A front motor of our tricopter stands just beyond the end of its arm, and this part joins the two. Use the motor's axis as datum.

The arm is a 10 mm square tube whose end is 15 mm from the axis. Its flat underside rests on this part. It has vertical M3 holes 19.5 and 27 mm from the axis, and the nuts below sit on 7 mm washers. The motor's foot is a flat disc 25 mm across, at the same level as the arm's underside, with four M2 holes on a 19 mm circle, at 45° to the arm. The motor's shaft ends level with the foot's underside, with a 5 mm clip just above.

The motor pulls up with 7 N and twists with 0.107 N m. Dry outdoor use; make twenty a year.

Foot and arm share one level, so a single flat plate under both does the job. Laser-cut plywood costs little and is quickly replaced after a crash.

Thrust bends the plate over the arm's end: 7 × 15 = 105 N mm. There it is 24.6 mm wide and 4 mm thick, so the stress is 105 / (24.6 × 4²/6) = 1.6 MPa. Strength is not the limit.

The head is 27 mm round, 1 mm more than the foot all the way. From it the sides run straight to a 22 mm wide root, 4 mm past the inner arm screw. The two arm screws in line stop the plate from turning under the motor's torque. A 7 mm hole in the middle keeps the wood clear of the shaft's end and clip. The M2 holes are 2.4 mm and the M3 holes 3.4 mm.

CAD program (FreeCAD, mm):

```python
"""Front motor plate."""

import FreeCAD as App
import Part
from FreeCAD import Vector
from math import atan2, cos, degrees, hypot, radians, sin, sqrt

M3_CLEAR, M2_CLEAR = 3.4, 2.4
FRONT_MOTOR_R = 375
MOUNT_SCREWS = (348, 355.5)
MOUNT_PLY = 4
MOUNT_ROOT, MOUNT_ROOT_W, MOUNT_D, MOUNT_HOLE_D = 344, 22, 27, 7
FOOT_PCD = 19


def polar(angle, along, across=0):
    a = radians(angle)
    return Vector(along * cos(a) - across * sin(a), along * sin(a) + across * cos(a), 0)


FOOT_SCREWS = [polar(45 + 90 * k, FOOT_PCD / 2) for k in range(4)]
root = MOUNT_ROOT - FRONT_MOTOR_R
root_w = MOUNT_ROOT_W
screws = [r - FRONT_MOTOR_R for r in MOUNT_SCREWS]

reach = hypot(root, root_w / 2)
touch = degrees(atan2(root_w / 2, root) - atan2(sqrt(reach ** 2 - (MOUNT_D / 2) ** 2), MOUNT_D / 2))
upper = polar(touch, MOUNT_D / 2)
lower = polar(-touch, MOUNT_D / 2)
sides = Part.makePolygon([upper, Vector(root, root_w / 2, 0), Vector(root, -root_w / 2, 0), lower])
arc = Part.Arc(lower, Vector(MOUNT_D / 2, 0, 0), upper).toShape()
plate = Part.Face(Part.Wire(sides.Edges + [arc])).extrude(Vector(0, 0, MOUNT_PLY))

holes = [Part.makeCylinder(MOUNT_HOLE_D / 2, MOUNT_PLY)]  # room for the shaft's clip
holes += [Part.makeCylinder(M2_CLEAR / 2, MOUNT_PLY, p) for p in FOOT_SCREWS]
holes += [Part.makeCylinder(M3_CLEAR / 2, MOUNT_PLY, Vector(x, 0, 0)) for x in screws]

result = plate.cut(holes)
Part.show(result)
```
